Under a moored buoy hangs a cage of 316 stainless legs that zinc anodes protect from corrosion. Design the piece that carries two of these anodes between the two front legs, and that leads their current into the cage. The legs are 34.9 mm square and their facing sides stand 309 mm apart. Each anode is a disc of 70 mm diameter, 20 mm thick and 0.42 kg, held by an M8 bolt through its middle. The piece stays in sea water for years, while the anodes are changed about once a year. We need 40 a year.

The anodes weigh less than 1 kg together, so a plain flat strip is enough. It is laser-cut from 4.76 mm 316 plate, the same steel as the legs. It can therefore be welded straight to them, which gives the current a sound path and makes no new galvanic pair.

The strip is 309 mm long, to fill the gap between the legs, and 35 mm wide like them. Being half as wide as an anode, it leaves much of the zinc's back open to the water. Two 9 mm holes, 180 mm apart, take the M8 bolts. They leave 110 mm between the discs and about 30 mm from each disc to its leg, room enough to change one. The outline has a 0.5 mm chamfer on both faces.

The part in FreeCAD (millimetres):

```python
"""Rail."""

import FreeCAD as App
import Part
from FreeCAD import Vector

T5 = 4.76
EDGE_BREAK = 0.5
CLEAR = {3: 3.4, 4: 4.5, 5: 5.5, 6: 6.6, 8: 9, 10: 11, 16: 17.5}
LEG = 34.925
LEG_XY = 172
RAIL_W = 35
ANODE_PITCH = 180
RAIL_LENGTH = 2 * LEG_XY - LEG


def rim_edges(plate):
    return [edge for edge in plate.Edges if abs(edge.CenterOfMass.z - T5 / 2) > T5 / 4]


rail = Part.makeBox(RAIL_LENGTH, RAIL_W, T5, Vector(-RAIL_LENGTH / 2, -RAIL_W / 2, 0))
rail = rail.makeChamfer(EDGE_BREAK, rim_edges(rail))
for x in (-ANODE_PITCH / 2, ANODE_PITCH / 2):
    rail = rail.cut(Part.makeCylinder(CLEAR[8] / 2, T5 + 2, Vector(x, 0, -1)))

result = rail
Part.show(result)
```
